This housing joins motor, gear set and output bearing of an air-cooled joint drive: 150 N m peak, 47 N m steady, and up to 3.8 kN across the bearing. 150 a year.

Measure from its mounting face, going into the drive:
- Crossed roller bearing, 66 mm outside and 8 wide. It stands 2 mm out of the face to centre the drive in its link, whose lip clamps the outer ring against the housing, and its back lies at 6.
- Gear ring, 78 mm h6, from 8 to 32, held against turning by four radial 5 mm pins at 23.5, 90° apart.
- Stator, 80 mm across, core from 36.5 to 49.5.
- End shield, seated at 55.5, with an 80 mm spigot and six M3 screws on 87 mm, the first at 30°.

The link has six M4 screws on an 84 mm circle, the first at 30°, and three 5 mm dowels on the same circle, the first at 0°. In one place the drive sits in a 96 mm bore. The motor's heat has to leave through the housing.

Everything inside is round and must share one axis, so the housing is turned from 7075, which also leads heat well. The gear ring's seat, 78.05 mm, and the stator's, 80.05 mm, are bored in one chucking. The bearing's seat follows in soft jaws, with 0.02 mm of interference. A 2 mm web with a 61 mm hole separates bearing and gear ring, and gives the bearing its shoulder.

The dowels carry the torque: 150 / (3 × 0.042) = 1.2 kN each. In holes 6 mm deep that presses 1190 / (5 × 6) = 40 MPa on the aluminium.

Outside it measures 94 mm, 1 mm clear of the bore all round. Six grooves add cooling surface and leave walls of 2 to 3 mm. I leave an 8 mm band ungrooved at the radial pins, so that they sit in full metal. The M4 threads end ahead of the first groove. Twelve notches at the rear lie between the M3 threads.

CAD program (CadQuery, mm):

```python
"""Small housing. z runs into the drive from its output face, so the mounting face lies at z = 3."""

import math
import cadquery as cq


def polar(r, angle):
    return r * math.cos(math.radians(angle)), r * math.sin(math.radians(angle))


def circle_of(count, d, first=0):
    return [polar(d / 2, first + 360 * k / count) for k in range(count)]


PITCH = {3: 0.5, 4: 0.7}
BOND = 0.05
LEAD_IN = 0.4
SNUG = 0.02  # interference of ground dowels in reamed holes, and of bearing rings that lie between shoulders
MOUNT_Z = 3  # a drive's mounting face lies this far behind its output face
SMALL_D = 94
SMALL_OUTPUT = dict(bearing=(50, 66, 8), lip=61)
BEARING_BACK = 9
SMALL_MOUNT, SMALL_DOWELS, SMALL_DOWEL_DEEP = circle_of(6, 84, 30), circle_of(3, 84), 6  # the dowels take the housing's torque into the link
SET_D = 78
SET_Z = (11, 35)
SET_PIN_Z = 26.5
SET_PINS = (0, 90, 180, 270)
SMALL_MOTOR = dict(stator=80, stack=(39.5, 52.5))
SMALL_BACK = 58.5
SMALL_CAP_SCREWS = circle_of(6, 87, 30)
SMALL_BAND = 49


def drill(body, spots, d, z0, z1):
    low, high = min(z0, z1), max(z0, z1)
    return body.cut(cq.Workplane("XY", origin=(0, 0, low)).pushPoints(spots).circle(d / 2).extrude(high - low))


def tap(body, spots, size, mouth, end):
    """Blind threads, with the core hole running two pitches further."""
    body = drill(body, spots, size, mouth, end)
    return drill(body, spots, size - PITCH[size], end, end + math.copysign(2 * PITCH[size], end - mouth))


def ream(body, spots, d, mouth, end):
    """Blind dowel holes, with the pilot hole running further."""
    body = drill(body, spots, d, mouth, end)
    return drill(body, spots, round(math.ceil(10 * d) / 10 - 0.2, 1), end, end + math.copysign(1.6, end - mouth))


# Body and its bores
lip = SMALL_OUTPUT["lip"]
bearing_bore = SMALL_OUTPUT["bearing"][1] - SNUG
set_bore = SET_D + BOND
stator_bore = SMALL_MOTOR["stator"] + BOND
stack_z = SMALL_MOTOR["stack"][0]

part = (
    cq.Workplane("XY", origin=(0, 0, MOUNT_Z))
    .circle(SMALL_D / 2)
    .circle(lip / 2)
    .extrude(SMALL_BACK - MOUNT_Z)
)
part = drill(part, [(0, 0)], bearing_bore, MOUNT_Z, BEARING_BACK)
part = drill(part, [(0, 0)], set_bore, SET_Z[0], stack_z)
part = drill(part, [(0, 0)], stator_bore, stack_z, SMALL_BACK)

# Grooves between the fins: (root diameter, width, start)
for root, width, z in (
    (83, 3, 15), (83, 3, 19.5), (83, 3, 30.5),
    (84, 3, 35), (84, 3, 39.5), (84, SMALL_BAND - 44, 44),
):
    part = part.cut(
        cq.Workplane("XY", origin=(0, 0, z)).circle(SMALL_D / 2 + 1).circle(root / 2).extrude(width)
    )

# Square outer corners get a lead-in
bore_edges = [
    (stator_bore, SMALL_BACK),
    (set_bore, stack_z),
    (lip, SET_Z[0]),
    (lip, BEARING_BACK),
    (bearing_bore, MOUNT_Z),
]
part = (
    part.edges("%CIRCLE")
    .filter(
        lambda e: abs(e.radius() - SMALL_D / 2) < 1e-4
        or any(abs(e.radius() - d / 2) < 1e-4 and abs(e.Center().z - z) < 1e-4 for d, z in bore_edges)
    )
    .chamfer(LEAD_IN)
)

part = tap(part, SMALL_CAP_SCREWS, 3, SMALL_BACK, SMALL_BACK - 7.5)

# The gear set's ring slides in, is turned until its four pins enter, and is bonded.
pin = cq.Workplane("YZ", origin=(SET_D / 2 - 1, 0, SET_PIN_Z)).circle((5 - SNUG) / 2).extrude(10)
for angle in SET_PINS:
    part = part.cut(pin.rotate((0, 0, 0), (0, 0, 1), angle))

part = tap(part, SMALL_MOUNT, 4, MOUNT_Z, 12.2)
part = ream(part, SMALL_DOWELS, 5 - SNUG, MOUNT_Z, MOUNT_Z + SMALL_DOWEL_DEEP)
part = drill(part, circle_of(12, SMALL_D + 4, 15), 12, SMALL_BAND, SMALL_BACK)  # notched band

result = part
```
